- Two of these grip the sheet in a hand seamer; the fold forms along their front edges. Trade size: 6 by 1¼ inch (152.4 by 31.8 mm).
- Datum: middle of the front edge, on the clamping plane.
- The jaw's pad bears on the back, 8 mm from the clamping plane, over 74 mm of length and from 8 to 31 mm behind the front edge.
- Two M6 × 12 screws come through the 5.5 mm pad, 22.8 mm behind the edge and 51 mm apart. No tip may reach the clamping plane.
- A key on the pad, 62 × 5.9 mm and 1 mm high, runs lengthwise 14.5 mm behind the edge.
- Each blade swings about an axis in the clamping plane, 44 mm behind the edge.
- Clamp: 1.2 kN. Sheet is usually 0.6 mm steel. Empty, the front edges must meet first.
- The user sets fold depth in quarter-inch steps by eye or touch.
- Wet sites; 40,000 a year.

A hard edge that keeps its line suggests 42CrMo4: drop forged, milled, tapped, hardened, then ground on the clamping face and zinc plated.

The face is relieved by 0.4 degrees towards the rear. Empty blades then touch at the front, and the faces lie parallel on 2 × 44 × tan 0.4° = 0.6 mm sheet.

The ends overhang the pad by 39 mm. Under 1.2 kN spread along the blade they bend less than 0.04 mm, even if the blade is taken as only 5 mm thick. That allows a 3 mm deep pocket beyond each end of the pad, saving about 8 g apiece.

The nose is 3.2 mm thick with a bevel behind it, to get in beside an upstand. Four rounded notches at 6.35 mm pitch in each end mark the depth and come straight from the forging die.

The keyway is 6 mm wide and 1.6 mm deep, so the key locates the blade without bottoming. The screws stop over 1 mm below the face.

The part in FreeCAD (millimetres):

```python
"""Blade."""

from math import degrees, radians, tan

import FreeCAD as App
import Part
from FreeCAD import Vector

REACH = 44
BLADE_L, BLADE_D, BLADE_T = 152.4, 31.8, 8
NOSE_T, NOSE_D = 3.2, 7.2
NOTCHES, NOTCH_PITCH, NOTCH_W, NOTCH_D, LOBE_R = 4, 6.35, 3.2, 1.4, 2.5
POCKET_L, POCKET_W, POCKET_D, POCKET_SLOPE = 25.5, 17, 3, 38
POCKET_Y, POCKET_Z = 56.5, -19.7
FACE_RELIEF = 0.4  # degrees: the front edges meet first, and the faces are parallel on 0.6 mm sheet
DRAFT, STOCK, EDGE_R = 7, 1, 0.8
KEYWAY_L, KEYWAY_W, KEYWAY_D = 70, 6, 1.6  # under the pad
SCREW_D = 6
SCREW_PITCH = 51
SCREW_Z = 21.2
KEY_Z = 29.5


def slope(angle):
    return tan(radians(angle))


def both_sides(*corners):
    """Corners on the +v side, followed by their mirror images."""
    return [*corners, *[(u, -v) for u, v in reversed(corners)]]


def full_width(profile):
    """Prism along y, from (x, z) corners."""
    points = [Vector(x, -BLADE_L, z) for x, z in profile]
    face = Part.Face(Part.makePolygon(points + points[:1]))
    return face.extrude(Vector(0, 2 * BLADE_L, 0))


def drafted_outline(corners):
    """Solid with rounded corners (z, y), drafted from the stock face to the back."""
    height = STOCK + BLADE_T
    inset = height * slope(DRAFT)
    axis = Vector(-1, 0, 0)  # the corners run counterclockwise about it
    points = [Vector(-STOCK, v, u) for u, v in corners]

    faces = []
    bends = []  # start, middle and end of each rounded corner, as (bottom, top) points
    for before, corner, after in zip(points[-1:] + points[:-1], points, points[1:] + points[:1]):
        d1 = (corner - before).normalize()
        d2 = (after - corner).normalize()
        n1, n2 = d1.cross(axis), d2.cross(axis)  # outward normals
        if d1.cross(d2).dot(axis) > 0:
            side, radius = 1, LOBE_R
        else:
            side, radius = -1, 0.4  # notch roots
        centre = corner - (n1 + n2) * (side * radius / (1 + n1.dot(n2)))
        bend = [
            (centre + n * (side * radius),
             centre + n * (side * radius - inset) + Vector(height, 0, 0))
            for n in (n1, (n1 + n2).normalize(), n2)
        ]
        bends.append(bend)
        faces.append(Part.makeLine(*bend[0]).revolve(centre, axis * side, degrees(n1.getAngle(n2))))

    rings = ([], [])
    for bend, following in zip(bends, bends[1:] + bends[:1]):
        p, q = bend[2], following[0]
        faces.append(Part.Face(Part.makePolygon([p[0], q[0], q[1], p[1], p[0]])))
        for i, ring in enumerate(rings):
            ring.append(Part.Arc(bend[0][i], bend[1][i], bend[2][i]).toShape())
            ring.append(Part.makeLine(p[i], q[i]))
    faces += [Part.Face(Part.Wire(ring)) for ring in rings]
    return Part.Solid(Part.Shell(faces))


def pocket(y):
    sections = []
    for depth in (0, POCKET_D):
        w = POCKET_W / 2 - depth * slope(POCKET_SLOPE)
        l = POCKET_L / 2 - depth * slope(POCKET_SLOPE)
        points = [Vector(BLADE_T - depth, y + v, POCKET_Z + u)
                  for u, v in both_sides((w, l), (-w, l))]
        sections.append(Part.makePolygon(points + points[:1]))
    return Part.makeLoft(sections, True, True)


def blade_forging():
    """Origin: middle of the finished front edge. The clamping face looks toward -x."""
    end = BLADE_L / 2 + STOCK * slope(DRAFT)
    notches = [corner for z in (-k * NOTCH_PITCH for k in range(1, NOTCHES + 1))
               for corner in ((z + NOTCH_W / 2, end), (z, end - NOTCH_D), (z - NOTCH_W / 2, end))]
    corners = both_sides((0, end), *notches, (-BLADE_D, end))
    blade = drafted_outline(corners)
    nose = full_width([(NOSE_T, 0), (BLADE_T, -NOSE_D), (BLADE_T, 0)])  # bevelled nose
    blade = blade.cut(nose)
    for y in (POCKET_Y, -POCKET_Y):
        blade = blade.cut(pocket(y))
    return blade.makeFillet(EDGE_R, [e for e in blade.Edges if e.BoundBox.XMin > 0])


# stock in front of the relieved clamping face
relief = full_width([
    (-REACH * slope(FACE_RELIEF), REACH),
    (-2 * STOCK, REACH),
    (-2 * STOCK, -REACH),
    (REACH * slope(FACE_RELIEF), -REACH),
])

screws = [  # tapped M6, for ISO 7380 screws
    Part.makeCylinder(SCREW_D / 2, BLADE_T, Vector(0, y, SCREW_Z - REACH), Vector(1, 0, 0))
    for y in (-SCREW_PITCH / 2, SCREW_PITCH / 2)
]

key_y, key_r, key_z = (KEYWAY_L - KEYWAY_W) / 2, KEYWAY_W / 2, KEY_Z - REACH
keyway = Part.Face(Part.Wire([
    Part.makeLine(Vector(BLADE_T, -key_y, key_z - key_r), Vector(BLADE_T, key_y, key_z - key_r)),
    Part.Arc(
        Vector(BLADE_T, key_y, key_z - key_r),
        Vector(BLADE_T, key_y + key_r, key_z),
        Vector(BLADE_T, key_y, key_z + key_r),
    ).toShape(),
    Part.makeLine(Vector(BLADE_T, key_y, key_z + key_r), Vector(BLADE_T, -key_y, key_z + key_r)),
    Part.Arc(
        Vector(BLADE_T, -key_y, key_z + key_r),
        Vector(BLADE_T, -key_y - key_r, key_z),
        Vector(BLADE_T, -key_y, key_z - key_r),
    ).toShape(),
])).extrude(Vector(-KEYWAY_D, 0, 0))

result = blade_forging().cut(relief)
for tool in [*screws, keyway]:
    result = result.cut(tool)
Part.show(result)
```
